- Hangs a stabilised camera in a small drone on four soft dampers, and carries the roll motor and a control board.
- Datum: where the roll axis (y, rearward) meets the tilt axis (x); z up, mm.
- Dampers: necks Ø4.6 for a 1.0 wall; their upper shoulders at (±9.5, -5, 21.5) and (±14.5, 30, -0.9).
- Roll motor: back face at y 23.0; two ears with holes at x ±3.8, z 8.3, rear faces at y 21.6. Its lead goes up to the board.
- Board: 27 x 28, centred at y 9.3, underside z 23.7, holes (10.5, 1.3) and (-10.5, 20.3).
- Yoke: held on the roll motor's hub by one M1.6 screw at (0, 15.2), driven from above through the carrier before the board goes on.
- Keep out: 19.5 round the roll axis ahead of y 18, where the camera's yoke turns. A socket in the nose ends at y -8.6; the carrier floats and mustn't touch it.
- Load: about 20 g in all, five times that on landing; 4 mN m from the motor.
- Quantity: 100,000 a year.

The dampers sit at two heights, one pair above the camera and one low behind it, so the carrier is a bent plate: a top, a back wall and two rear ears, all 1.0 mm thick. The top's underside is at z 21.5, clear of the turning yoke.

I mould it in PC-ABS, drawn upward, with the parting stepping down the back wall. One slide from the front forms the motor's two bosses. They stand forward to the ears at y 21.6, and pads behind the wall deepen the screw holes from about 2.7 to 3.7 mm.

The damper holes are 4.65 mm with a lead-in, so the rubber pulls through without tearing. Between the front dampers the edge is set back to y -6.4, which leaves 2.2 mm to the socket in the nose. A window in the back wall passes the motor's lead. The board rests on two screw bosses and two plain pegs, 1.2 mm above the plate. Under it, a 14 x 19 mm opening in the top lets the screwdriver down to the yoke's screw.

The part in CadQuery (millimetres):

```python
"""Gimbal carrier, in the drone's coordinates: the brief's datum lies at GIMBAL, with the same axes."""

import math
import cadquery as cq

WALL = 1.0
PLAY = 0.2
DRAFT = 0.75
SMALL_PILOT = 1.1
SMALL_BOSS = 3.1
FLOOR_TOP = 13.6
COMPASS_Y = -74.5
GIMBAL = (0, -63.3, 18)
YOKE_BACK = 18
PANCAKE_LONG = 4.8
EAR_AT, EAR_Z = (8.3, 3.8), (2.6, 3.4)  # the gimbal motor's two ears
DAMPERS = [(9.5, -68.3, 36), (14.5, -33.3, FLOOR_TOP)]  # x, y, the face that it stands on
DAMPER_HIGH = 3.5
DAMPER_NECK = 4.6
DAMPER_EAR = 3.4
CARRIER_Y = GIMBAL[1] + YOKE_BACK + PLAY + PANCAKE_LONG + PLAY
CARRIER_TOP = DAMPERS[0][2] + DAMPER_HIGH + WALL
CARRIER_FRONT = DAMPERS[0][1] - DAMPER_EAR + 2
GIMBAL_BOARD_Z = CARRIER_TOP + 1.2
GIMBAL_SCREWS = [(10.5, -62), (-10.5, -43)]


def damper_hole():
    """Through a wall on z = 0, with a lead-in for the damper's knob."""
    r = (DAMPER_NECK + 0.05) / 2
    profile = [(0, 0), (r + 0.15, 0), (r, 0.3), (r, WALL), (0, WALL)]
    return cq.Workplane("XZ").polyline(profile).close().revolve(360, (0, 0, 0), (0, 1, 0))


def carrier_bosses(d, start, end):
    spots = [(s * EAR_AT[1], GIMBAL[2] + EAR_AT[0]) for s in (1, -1)]
    return cq.Workplane("XZ", origin=(0, end, 0)).pushPoints(spots).circle(d / 2).extrude(end - start)


def carrier_window():
    """The way for the roll motor's lead."""
    return cq.Workplane(origin=(0, CARRIER_Y - 1, 29.5)).box(6, 3, 6, centered=(True, False, False)).edges("|Y").fillet(1)


def pegs(spots, d, start, end):
    """Round pins along z, d across."""
    return cq.Workplane(origin=(0, 0, start)).pushPoints(spots).circle(d / 2).extrude(end - start)


(x0, y0, _), (x1, y1, z1) = DAMPERS
foot, ear = z1 + DAMPER_HIGH, CARRIER_Y - PLAY - PANCAKE_LONG + EAR_Z[1]

# top plate, its sides bending at y = -60 with radius 5
nose_x, nose_y = x0 + DAMPER_EAR, y0 - DAMPER_EAR
lean = math.atan2(14 - nose_x, -60 - nose_y)
run = 5 * math.tan(lean / 2)
bend_x, bend_y = 14 - run * math.sin(lean), -60 - run * math.cos(lean)
part = (
    cq.Workplane(origin=(0, 0, CARRIER_TOP - WALL))
    .moveTo(-nose_x, nose_y)
    .lineTo(nose_x, nose_y)
    .lineTo(bend_x, bend_y)
    .tangentArcPoint((14, -60 + run), relative=False)
    .lineTo(14, CARRIER_Y + WALL)
    .lineTo(-14, CARRIER_Y + WALL)
    .lineTo(-14, -60 + run)
    .tangentArcPoint((-bend_x, bend_y), relative=False)
    .close()
    .extrude(WALL)
    .edges("|Z and <Y")
    .fillet(3.2)
)

# leaning rear wall
wall = (
    cq.Workplane(origin=(0, CARRIER_Y + WALL / 2 + 0.25, foot))
    .rect(2 * (x1 + DAMPER_EAR), WALL)
    .workplane(offset=CARRIER_TOP - 0.5 - foot)
    .center(0, -0.25)
    .rect(28, WALL)
    .loft(ruled=True)
)
part = part.union(wall)

# feet on the rear dampers
front, back = CARRIER_Y + 0.5, y1 + DAMPER_EAR
feet = (
    cq.Workplane(origin=(0, 0, foot))
    .pushPoints([(x1, (front + back) / 2), (-x1, (front + back) / 2)])
    .rect(2 * DAMPER_EAR, back - front)
    .extrude(WALL)
    .edges("|Z and >Y")
    .fillet(3.3)
)
part = part.union(feet)

# motor bosses, with ribs behind them
part = part.union(carrier_bosses(SMALL_BOSS, ear, CARRIER_Y + 0.6))
ribs = (
    cq.Workplane(origin=(0, CARRIER_Y + 1.4, foot))
    .pushPoints([(EAR_AT[1], 0), (-EAR_AT[1], 0)])
    .rect(3.4, 1.6)
    .extrude(GIMBAL[2] + EAR_AT[0] + 1.7 - foot, taper=DRAFT)
)
part = part.union(ribs)
part = part.cut(carrier_bosses(SMALL_PILOT, ear, CARRIER_Y + 3)).cut(carrier_window())

# screw bosses and rests for the gimbal board
part = part.union(pegs(GIMBAL_SCREWS, SMALL_BOSS, CARRIER_TOP - 2, GIMBAL_BOARD_Z))
part = part.union(pegs([(-x, y) for x, y in GIMBAL_SCREWS], 2, CARRIER_TOP - 0.5, GIMBAL_BOARD_Z))
part = part.cut(pegs(GIMBAL_SCREWS, SMALL_PILOT, CARRIER_TOP - 3, GIMBAL_BOARD_Z))

# openings in the top plate
opening = (
    cq.Workplane(origin=(0, -62, CARRIER_TOP - 2))
    .box(14, 19, 3, centered=(True, False, False))
    .edges("|Z")
    .fillet(2)
)
notch = (
    cq.Workplane(origin=(0, COMPASS_Y, CARRIER_TOP - 2))
    .box(2 * (x0 - DAMPER_EAR), CARRIER_FRONT - COMPASS_Y, 3, centered=(True, False, False))
    .edges("|Z")
    .fillet(1)
)
part = part.cut(opening).cut(notch)

for x, y, z in DAMPERS:
    for side in (1, -1):
        part = part.cut(damper_hole().translate((side * x, y, z + DAMPER_HIGH)))

result = part
```
